Behind the bridge beam of a benchtop robot sit a motor, a belt tensioner and loose cables. Close that space in, and give the cable chain of the moving head something to lie on.

From the robot's middle (x), the columns' front edge (y, rearward) and the beam's mid-height (z): the beam is 116 mm high with its back at y 50.5. The columns' inner faces are at x ±218.5 and end at y 112. The motor reaches y 106.5. Four posts with M4 threads end at y 110.5, at x ±130, z ±44.

The chain is 16 mm wide. It lies level with the beam's top, centred on y 83, from x -184 to the right. Two M3 screws hold its end link at x -180 and -170, y 95.5. Its cables come up from below at x -196.5, y 83, as a bundle of up to 15 mm, and must not chafe.

The cover has to come off for service. 500 a year.

Top, back and underside all need closing, and one sheet bent into a U does it with two bends. It is 116 mm high outside, so its upper leg continues the beam's top as the chain's track.

I use 1.5 mm 5052 aluminium, laser cut, bent and anodised. It weighs about 0.4 kg; steel would weigh 1.2 kg. The back's inner face rests on the posts at y 110.5, which leaves 4 mm behind the motor. The legs stop 0.3 mm short of the beam, and each end stops 0.4 mm short of its column, so the tray slides on without forcing.

Four M4 screws through the back hold it, and service undoes them from behind. Sheet this thin gives M3 only three turns of thread, so the chain's end link is screwed into two pressed-in nuts. A 20.1 mm hole beside it takes a rubber grommet, which keeps the cables off the cut edge.

The part in CadQuery (millimetres):

```python
"""Chain tray."""

import cadquery as cq

WIDTH = 485
SHEET, BEND_R = 1.5, 1.5
COLUMN_T = 24
COLUMN_D = 112
BEAM_H = 116
BEAM_FRONT = 2
Y_COVER_T = 3
SPAN = WIDTH - 2 * COLUMN_T
BLOCK_TOP = 16
CARRIAGE_T = 8
BACK = -20
Y_SEAT = BEAM_FRONT + Y_COVER_T + 1.5 + CARRIAGE_T + BLOCK_TOP
CHAIN_X = -184
CHAIN_Y = 83
EAR_V = 12.5
GROMMET_HOLE = 20.1
GROMMET_D = 25
CLEARANCE = {3: 3.4, 4: 4.5, 5: 5.5, 6: 6.6}
CLINCH = {3: (4.2, 6.3, 1.5), 4: (5.4, 7.9, 2)}  # shank, body, height

TRAY_L = SPAN - 2 * 0.4
TRAY_FRONT = Y_SEAT - BACK + 0.3
TRAY_DEPTH = COLUMN_D - TRAY_FRONT
EAR_US = (4, 14)


def channel(height, depth, radius):
    """A block from the tray's front edge, rounded along its two back edges."""
    return (
        cq.Workplane("XY", origin=(0, TRAY_FRONT, 0))
        .box(TRAY_L, depth, height, centered=(True, False, True))
        .edges("|X and >Y")
        .fillet(radius)
    )


tray = channel(BEAM_H, TRAY_DEPTH, BEND_R + SHEET).cut(
    channel(BEAM_H - 2 * SHEET, TRAY_DEPTH - SHEET, BEND_R)
)

# posts
tray = (
    tray.copyWorkplane(cq.Workplane("XZ", origin=(0, COLUMN_D, 0)))
    .rarray(260, 88, 2, 2)
    .circle(CLEARANCE[4] / 2)
    .cutBlind(SHEET)
)

# clinch nuts and grommet
top = cq.Workplane("XY", origin=(CHAIN_X, CHAIN_Y, BEAM_H / 2))
tray = (
    tray.copyWorkplane(top)
    .pushPoints([(u, EAR_V) for u in EAR_US])
    .circle(CLINCH[3][0] / 2)
    .cutBlind(-SHEET)
    .copyWorkplane(top)
    .pushPoints([(-GROMMET_D / 2, 0)])
    .circle(GROMMET_HOLE / 2)
    .cutBlind(-SHEET)
)

result = tray
```
